In a small gerotor oil motor, a six-toothed inner rotor turns this ring, and the pockets between the two carry the oil.

- Datum: the ring's own centre. The inner rotor's centre is 2.8 mm from it.
- The inner rotor's flanks are generated by seven circles of 8.06 mm radius, centred 26 mm from the datum. Its tips reach 20.74 mm from its own centre.
- Housing: bore 57 mm, width 12.7 mm, between two ground iron faces.
- The ring turns freely in the bore at 4,800 rpm, in oil.
- Oil pressure up to 152 bar on one side; leakage past the faces must stay small.
- 4,000 a year.

The profile is the same all along the axis, which suits pressing and sintering steel: the die forms the seven lobes and only the outside and faces need grinding.

The lobes have a radius of 8.00 mm, 0.06 mm less than the circles that generate the mating flanks, and that difference is the running play. Between the lobes the ring is cut back to a radius of 24 mm. The inner tips reach 23.54 mm at full mesh, so they clear by almost 0.5 mm. Fillets of 1 mm soften the corners there.

A 56.9 mm outside gives 0.1 mm of play in the bore for an oil film. The thinnest wall is 4.45 mm. Without any support from the housing, 152 bar would stress it to about 15.2 × 24 / 4.45 = 82 MPa. At 12.65 mm wide, it has 0.05 mm of side play in total, small enough to seal.

CAD program (build123d, mm):

```python
"""Outer rotor."""

from math import hypot
from build123d import *

HOUSING_T = 12.7
LOBES = 7
LOBE_CIRCLE = 26
LOBE_R = 8
ROOT_R = 24
ROTOR_D = 57
ROTOR_T = HOUSING_T - 0.05
ROTOR_PLAY = 0.1
stock = 0

with BuildPart() as p:
    with BuildSketch(Plane.XY.offset(-stock)):
        Circle((ROTOR_D - ROTOR_PLAY) / 2 + stock)
        with BuildSketch(mode=Mode.SUBTRACT) as pockets:
            Circle(ROOT_R)
            with PolarLocations(LOBE_CIRCLE, LOBES, 90):
                Circle(LOBE_R, mode=Mode.SUBTRACT)
            fillet([v for v in pockets.vertices() if abs(hypot(v.X, v.Y) - ROOT_R) < 0.01], 1)
    extrude(amount=ROTOR_T + 2 * stock)

result = p.part
```
